- Quietens the exhaust of a compressed-air ejector, without choking it.
- It fills a room 68 × 17.5 with fully round ends, 48 deep along the air's path. Datum: the room's axis.
- Upstream, beyond the room's floor, is the 7 mm head of a screw on the axis; a key should reach it with the felt in place.
- Downstream, a rim with an opening of 67 × 14 keeps the felt in.
- Flow: up to 1,860 Nl/min, carrying some dust and oil mist.
- Fitted by hand and replaced when clogged.
- 720 a year, if the depth is filled by six equal pads.

If the air had to go through the felt, dust would soon choke it. So each pad lines the wall and leaves a free passage of 59 × 9 mm, where the felt damps the sound along 48 mm. The passage opens 514 mm², and 1,860 Nl/min runs through at about 60 m/s. The noise still has to be measured.

The 9 mm height also lets a key, and even the 7 mm screw head, pass.

Six pads of 8 mm fill the depth. Felt of that thickness cuts cleanly with a steel-rule die, which is cheap and pays off at 720 a year.

The outline is 67.8 × 17.3 mm, 0.1 smaller all round than the room. The ring of felt is a little over 4 mm wide, enough to handle, and the rim downstream overlaps it by 1.65 above and below.

The model, in CadQuery:

```python
"""Silencer pad."""

import cadquery as cq

VOID_W = 76
VOID_H = 25.5
HOUSING_PLAY = 0.5  # gap all round between the 76 x 25.5 void and the housing whose walls enclose the felt's room
REAR_WALL = 3.5
FELT_T = 8
FELT_PLAY = 0.1
FELT_R = 8.5
FELT_SLOT_W = 59
FELT_SLOT_H = 9
EJECTOR_W = VOID_W - 2 * HOUSING_PLAY
EJECTOR_H = VOID_H - 2 * HOUSING_PLAY
FELT_ROOM_W, FELT_ROOM_H = EJECTOR_W - 2 * REAR_WALL, EJECTOR_H - 2 * REAR_WALL

pad = (
    cq.Workplane("XY")
    .box(
        FELT_ROOM_W - 2 * FELT_PLAY,
        FELT_ROOM_H - 2 * FELT_PLAY,
        FELT_T,
        centered=(True, True, False),
    )
    .edges("|Z")
    .fillet(FELT_R)
    .faces(">Z")
    .workplane(origin=(0, 0, FELT_T))
    .slot2D(FELT_SLOT_W, FELT_SLOT_H)
    .cutThruAll()
)

result = pad
```
